Each drop-down door of a laser cutter's cabinet turns between two upright posts. A post carries the door's pivot screw and the screw on which the door's stay slides.

Datum: the pivot axis.

- The cabinet's sheet wall has its inner face 10.5 mm in front of the axis.
- Frame tubes lie 32.5 mm below the axis and 354.5 mm above it. The post stands between them.
- Pivot screw: M5, on the axis.
- Stay screw: M6, 19 mm behind the axis and 160 mm above it.
- Both screws go in from the door's side, with no nut.
- With the heaviest door open, the stay pulls with up to 200 N, downward and 34° outward, 13 mm from the post's face.
- The post may reach 45 mm behind the axis.
- 2,000 a year.

Two threads must sit at exact places relative to each other, on a post that also ties the sheet wall to the frame. A single profile of 8 mm S235 plate does both. Its outline is cut by laser, and the two holes are then drilled and tapped.

The post is 387 mm high and fills the space between the tubes, so it can be welded at both ends and along the wall. Most of it is 14.5 mm wide. It widens only round the screws, to 9 mm behind the axis at the pivot and 28 mm at the stay, with 45° flanks.

The 8 mm thickness gives the M6 screw eight turns and the M5 ten. It also resists the stay's sideways lever: 200 N x 17 mm to the plate's middle is 3,400 N mm. On the narrow section's 155 mm³ that is 22 MPa, even without help from the wall.

CAD program (build123d, mm):

```python
"""Door jamb."""

from functools import cache
from build123d import *

T = 1.5  # skins and doors; sheet is bent on an inside radius of its thickness unless another is given
Z_BASE = 385
Z_DECK = 855
TUBE = 40
Z_LOW = Z_BASE + T + TUBE / 2
Z_HIGH = Z_DECK - T - TUBE / 2
UPRIGHT_LENGTH = Z_HIGH - Z_LOW - TUBE
PIVOT = (12, 11)  # behind the face, above the lower edge
Z_DOOR = 448
LUG_T = 8
JAMB_DEPTH, JAMB_BOSS = 16, 9
STAY_PINS = [(0, 90), (19, 160)]  # on the door and on the jamb: behind the pivot and above it
RIGHT = (1, 0, 0)
BACK = (0, 1, 0)
CUT = Mode.SUBTRACT


def side_view(x=0, y0=0, z0=0):
    """A plane of y and z; it extrudes toward the right."""
    return Plane((x, -y0, -z0), x_dir=BACK, z_dir=RIGHT)


def holes(d, points, mode=CUT):
    with Locations(*points):
        Circle(d / 2, mode=mode)


def outline(points, mode=Mode.ADD):
    area = sum(a[0] * b[1] - a[1] * b[0] for a, b in zip(points, [*points[1:], points[0]]))
    Polygon(*(points if area > 0 else points[::-1]), align=None, mode=mode)


@cache
def make_door_jamb():
    """It stands between the frame's tubes and carries the pivot and the stay's pin"""
    face, foot = T - PIVOT[0], Z_LOW + TUBE / 2 - Z_DOOR - PIVOT[1]
    edge = JAMB_DEPTH - PIVOT[0]
    bosses = [point for y, z in ((0, 0), STAY_PINS[1]) for point in ((edge, z - y - 12), (y + JAMB_BOSS, z - 7), (y + JAMB_BOSS, z + 7), (edge, z + y + 12))]
    with BuildPart() as jamb:
        with BuildSketch(side_view()):
            outline([(face, foot), (edge, foot), *bosses, (edge, foot + UPRIGHT_LENGTH), (face, foot + UPRIGHT_LENGTH)])
            holes(5, [(0, 0)])
            holes(6, STAY_PINS[1:])
        extrude(amount=LUG_T / 2, both=True)
    return jamb.part


result = make_door_jamb()
```
